- The plate keeps the end of a toothed drive belt pressed into a grooved block, so that the teeth can't climb out.
- Datum: the middle of the block's front edge, on its top face.
- Block: 62 mm long, 56 wide, with four M5 threads 16 and 46 mm from the edge and 21 mm either side of the middle.
- Belt: 25 mm wide, along the middle of the block, its back standing 0.1 mm proud. That squeeze has to be kept.
- The belt pulls with up to 1.1 kN. Its tooth flanks lean about 20 degrees, which turns this into 0.4 kN of lift.
- In one of its places the plate's outer face lies flat against another part. That part has 9 mm holes for the heads of two of the screws, and the other two screws come through it.
- Indoors; 1,200 pieces a year.

What counts here is stiffness. The plate spans 42 mm between its screw rows, and the belt pushes up in the middle with 0.4 kN. In steel 5 mm thick it bows by FL³/48EI, about 0.005 mm. A 2 mm plate would bow some 0.07 mm and give away most of the 0.1 mm squeeze.

The outline copies the block, 62 x 56 mm, with 3 mm corner radii so that nothing sharp is left for hands or cables. Four 5.5 mm holes let M5 screws through. They aren't countersunk, so the plate can go on either way up, and both faces stay flat for the place where it lies against another part. There the two 8.5 mm screw heads on the plate stand in that part's 9 mm holes.

That leaves a flat blank with four holes: one laser cut in S235. Zinc plating keeps rust off.

The part in FreeCAD (millimetres):

```python
"""Clamp plate."""

import FreeCAD as App
import Part
from FreeCAD import Vector

UP = Vector(0, 0, 1)
CLEARANCE = {3: 3.4, 4: 4.5, 5: 5.5, 6: 6.6, 8: 9, 16: 17.5}  # ISO 273, medium
CLAMP_L = 62
CLAMP_W = 56
CLAMP_PLATE_T = 5
CLAMP_HOLES = [(x, y) for x in (16, 46) for y in (-21, 21)]

plate = Part.makeBox(CLAMP_L, CLAMP_W, CLAMP_PLATE_T, Vector(0, -CLAMP_W / 2, 0))
corners = [
    e for e in plate.Edges
    if abs(e.Vertexes[0].X - e.Vertexes[1].X) < 1e-6
    and abs(e.Vertexes[0].Y - e.Vertexes[1].Y) < 1e-6
]
plate = plate.makeFillet(3, corners)

holes = [
    Part.makeCylinder(CLEARANCE[5] / 2, CLAMP_PLATE_T, Vector(x, y, 0), UP)
    for x, y in CLAMP_HOLES
]
plate = plate.cut(holes)

result = plate
Part.show(result)
```
